Each of a pump's three cylinders needs a one-way valve that opens 1,725 times a minute and holds back 83 bar of clean, possibly demineralised water at up to 60 °C. It closes on a flat steel seat, the datum, with a 12 mm bore and a 15.3 mm rim, and moves in a plastic cage whose bore narrows from 16 mm at the seat to 15.4 mm at 6.7 mm above it; a 7 mm post in the cage ends 6 mm above the seat and should stop the valve after 2 mm of lift. A spring, 8.4 mm inside and 10 mm outside, is to press on it from 2 mm above the seat with 3.7 N, and 9,000 valves are used a year.

A flat disc is the simplest valve to make tight, since one ground face does the sealing and it may turn freely in its cage. Stainless steel 316 resists the water, and the piece is turned from bar.

The disc is 15 mm across, so it overlaps the seat's bore by 1.5 mm all round and still has play in the cage. It is 2 mm thick. As a plain plate over the 12 mm bore it would see about 1.24 x 8.3 MPa x (6/2)² = 93 MPa, against a yield of 205 MPa; at 1 mm it would see four times that and bend.

An 8 mm boss stands on the back, up to 4 mm above the seat. It centres the spring with 0.2 mm of room all round, stiffens the disc, and meets the post after exactly 2 mm. The spring therefore never acts as the stop.

The model, in CadQuery:

```python
"""Discharge valve."""

import cadquery as cq

VALVE_T = 2
VALVE_D = 15
VALVE_L = 4

VALVE = [(7.4, VALVE_L), (8, VALVE_L - 0.3), (8, VALVE_T), (VALVE_D, VALVE_T), (VALVE_D, 0)]
section = [(0, VALVE_L), *VALVE, (0, 0)]

result = (
    cq.Workplane("XZ")
    .polyline([(d / 2, z) for d, z in section])
    .close()
    .revolve(360, (0, 0, 0), (0, 1, 0))
)
```
